The brush deck of a robot vacuum cleaner floats on two arms, each with a pivot pin in an open saddle. This part keeps one pin in its saddle and limits how far the deck rises. Origin on the pin's axis; x along it, y rearward along the arm, z up.

- Pin: 4 mm in diameter; it must turn freely.
- Saddle cheeks: x 5.2 to 8.4 on both sides, y −5 to 5, tops at z 2.2.
- Screw boss at y −9.5, top at z 2.2, for a 2.9 mm screw.
- Arm: 10 mm wide and 3 mm thick, centred on the axis. A rib stands on it from y 19.
- The deck must stop at 3 degrees up.
- On a sharp ridge the arm can force the stop up by another 0.2 mm before the deck meets the structure above it. Nothing may break.
- Two per robot, 200,000 a year.

One flat plate can do both jobs. It lies on the cheeks at 2.2 mm, 0.2 mm above the pin, and reaches back over the arm as its stop.

Its length sets the angle. The gap above the arm is 2.2 − 1.5 = 0.7 mm, and 0.7/tan 3° = 13.3 mm, so the rear edge lies there, well short of the arm's rib.

On a ridge the plate bends a little. At 2.4 mm in ABS, with 22.8 mm from screw to edge, a lift of 0.2 mm takes about 2.2 N. Beside the screw hole that gives 2.2 × 22.8/13 = 3.9 MPa, far below ABS's yield of about 40.

The plate is 16.8 mm wide, flush with the outsides of the cheeks, and has 2 mm corners. It is injection moulded in a plain cavity without slides, and one 3.2 mm hole takes the screw.

The part in build123d (millimetres):

```python
"""Deck clamp. Its underside is on z = 0, which lies 2.2 mm above the pin's axis; x and y are measured from that axis."""

import math
from build123d import *

INNER = 2.4
DRAFT = 0.6
CLEAR = {2.2: 2.5, 2.9: 3.2}
ROLLER_Z = 19
PIVOT_Y = -45
DECK_ARM_W = 10
DECK_ARM_T = 3
DECK_FLOAT = 3
CLAMP_Z = 21.2
CLAMP_SCREW_Y = -54.5


def cos(degrees):
    return math.cos(math.radians(degrees))


def tan(degrees):
    return math.tan(math.radians(degrees))


def rect(x0, x1, y0, y1, r=0):
    with BuildSketch() as sketch:
        with Locations(((x0 + x1) / 2, (y0 + y1) / 2)):
            RectangleRounded(abs(x1 - x0), abs(y1 - y0), r) if r else Rectangle(abs(x1 - x0), abs(y1 - y0))
    return sketch.sketch


def discs(d, places=((0, 0),)):
    with BuildSketch() as sketch:
        with Locations(*places):
            Circle(d / 2)
    return sketch.sketch


def prism(sketch, z0, z1, angle=DRAFT, r=0):
    """The sketch, laid at z0 and extruded to z1; its sides lean in toward z1 by the draft angle, and r rounds its edges there."""
    solids = []
    for face in sketch.faces():
        with BuildPart() as one:
            extrude(face.moved(Pos(0, 0, z0)), abs(z1 - z0), dir=(0, 0, z1 - z0))
            if angle:
                draft([f for f in one.faces() if abs(f.normal_at().Z) < 0.5], Plane((0, 0, z0), z_dir=(0, 0, z1 - z0)), angle)
            if r:
                fillet(one.edges().group_by(Axis.Z)[-(z1 > z0)], r)
        solids += one.solids()
    return Part(solids)


def pad(sketch, z0, z1, angle=DRAFT, r=0):
    add(prism(sketch, z0, z1, angle, r))


def pocket(sketch, z0, z1, angle=DRAFT, r=0):
    add(prism(sketch, z0, z1, angle, r), mode=Mode.SUBTRACT)


def holes(d, places, z0, z1):
    pocket(discs(d, places), z0, z1, 0)


gap = CLAMP_Z - ROLLER_Z - DECK_ARM_T / 2 / cos(DECK_FLOAT)
with BuildPart() as clamp:  # its rear edge is the deck's upper stop
    pad(rect(-DECK_ARM_W / 2 - 3.4, DECK_ARM_W / 2 + 3.4, CLAMP_SCREW_Y - PIVOT_Y - 4, gap / tan(DECK_FLOAT), 2), 0, INNER, 0)
    holes(CLEAR[2.9], [(0, CLAMP_SCREW_Y - PIVOT_Y)], 0, INNER)

result = clamp.part
```
